Datum: the outlet axis of a water valve, at the underside of the 2 mm bracket plate it passes through; sizes run away from the valve.

- Aims cooling water at a saw blade, and is also the nut that holds the valve to the plate.
- Valve outlet: M6 outside thread, reaching 5 mm past the plate, bore 2.5 mm. Hole in the plate: 6.2 mm.
- The water must strike a point 20.6 mm out along the axis and 11 mm to one side.
- On that side the blade's face is a plane 17.9 mm from the datum point, leaning 22 degrees toward the axis. Keep 9 mm clear of it, so that blades can be changed.
- Tap water with some grit, up to 3 bar.
- 30,000 a year.

A jet that starts on the axis at the end of the valve's thread, 5 mm out, has to lean by atan(11 / 15.6) = 35 degrees to strike the point. So the hole is drilled at 35 degrees. It is 2 mm across, wide enough for fine grit, and passes at most 3.1 mm² x 24.5 m/s = 4.6 litres a minute at 3 bar.

The end is a cone, and its surface stands within 2 degrees of square to the jet, so the drill starts without wandering. The cone also takes off the corner nearest the blade and leaves 9.5 mm clear.

The body is 10 mm hexagon bar, 11 mm long, with an M6 thread 6.5 mm deep. A spanner on the hexagon holds the jet toward the blade while the valve is screwed tight.

Brass C360 doesn't rust and turns and drills cleanly. The bar is sawn and turned at both ends, the jet is drilled in a jig, and the piece is blackened.

The model, in CadQuery:

```python
"""Nozzle. Clamps the valve in the bracket, 9.5 mm clear of the blade. It is held with its jet toward the rim while the valve's stem is screwed tight."""

import math

import cadquery as cq

NOZZLE_HEX = 10
NOZZLE_L = 11
NOZZLE_TIP = 4
NOZZLE_CONE = 3
NOZZLE_THREAD = 6.5
NOZZLE_DRILL = 8
JET_D, JET_ANGLE = 2, 35
JET = (0, 0, 5)  # in the nozzle: it leans toward the blade's rim


def turned(*profile):
    """A solid of revolution about z, from (diameter, z) corners."""
    return (
        cq.Workplane("XZ")
        .polyline([(d / 2, z) for d, z in profile])
        .close()
        .revolve(360, (0, 0, 0), (0, 1, 0))
    )


jet = (
    cq.Workplane("XY")
    .circle(JET_D / 2)
    .extrude(NOZZLE_L)
    .rotate((0, 0, 0), (0, 1, 0), -JET_ANGLE)
    .translate(JET)
)

nozzle = (
    cq.Workplane("XY")
    .polygon(6, NOZZLE_HEX / math.cos(math.pi / 6))
    .extrude(NOZZLE_L)
    .intersect(
        turned(
            (0, NOZZLE_L),
            (NOZZLE_TIP, NOZZLE_L),
            (NOZZLE_HEX + 2, NOZZLE_L - NOZZLE_CONE),
            (NOZZLE_HEX + 2, 0),
            (6, 0),
            (6, NOZZLE_THREAD),
            (5, NOZZLE_THREAD),
            (5, NOZZLE_DRILL),
            (0, NOZZLE_DRILL + 1.5),
        )
    )
    .cut(jet)
)

result = nozzle
```
